This link carries the air cylinder's push from a rocking lever to the swing lever that indexes a tape feeder. Its two pins stand 93.96 mm apart: a 3.95 mm pin turns in the end at the rocking lever, and at the other end the link has to hold the 2.50 mm tail of a pivot pin square, since the swing lever and a pawl turn on that pin. Both levers lie in one plane 0.2 mm below the link, and a stop peg on the swing lever reaches up to the link's own level, its flank 6 mm from the pivot pin's axis; the push reaches 57 N, five times a second for a million cycles between inspections, indoors with paper dust, and 3,000 links are needed a year.

Both levers lie in the same plane, so the link can be a plain flat bar. It is laser-cut from 1.5 mm stainless 304, which needs neither tooling nor plating, then reamed and tumbled.

- **Buckling:** the load is a push, so this is the check that matters. A bar 7 mm wide and 1.5 mm thick with free ends holds π² × 193,000 × 1.97 / 94² = 425 N, over seven times the 57 N.
- **Ends:** rounded at 3.5 mm radius, which passes the stop peg with over 2 mm to spare.
- **Lever end:** reamed to 4.00 mm for 0.05 mm of play. The pressure on the pin is 57 / (3.95 × 1.5) = 10 MPa.
- **Pivot-pin end:** a 2.5 mm reamed hole. The pin's tail is riveted here, and its shoulder seats on the flat face, which keeps the pin square to both parts that turn on it.

CAD program (FreeCAD, mm):

```python
"""Feed link."""

import math

import FreeCAD as App
import Part
from FreeCAD import Vector

STRIP = 1.5
O = Vector(0, 0, 0)


def polar(radius, angle, about=O):
    a = math.radians(angle)
    return about + Vector(radius * math.cos(a), radius * math.sin(a), 0)


SPROCKET = Vector(26.5, 38, 0)
PAWL_PIN = polar(19.5, -55, SPROCKET)
PAWL_PIN_D = 3.5
LEVER = Vector(125, 45, 0)
LEVER_PIN = polar(17, -68, LEVER)


def drill(shape, diameter, *points):
    """Through holes along z."""
    return shape.cut([Part.makeCylinder(diameter / 2, STRIP, point) for point in points])


length = (LEVER_PIN - PAWL_PIN).Length
r = 7 / 2
outline = Part.Wire([
    Part.LineSegment(Vector(0, -r, 0), Vector(length, -r, 0)).toShape(),
    Part.Arc(Vector(length, -r, 0), Vector(length + r, 0, 0), Vector(length, r, 0)).toShape(),
    Part.LineSegment(Vector(length, r, 0), Vector(0, r, 0)).toShape(),
    Part.Arc(Vector(0, r, 0), Vector(-r, 0, 0), Vector(0, -r, 0)).toShape(),
])
link = Part.Face(outline).extrude(Vector(0, 0, STRIP))
link = drill(link, PAWL_PIN_D - 1, O)
link = drill(link, 4, Vector(length, 0, 0))

result = link
Part.show(result)
```
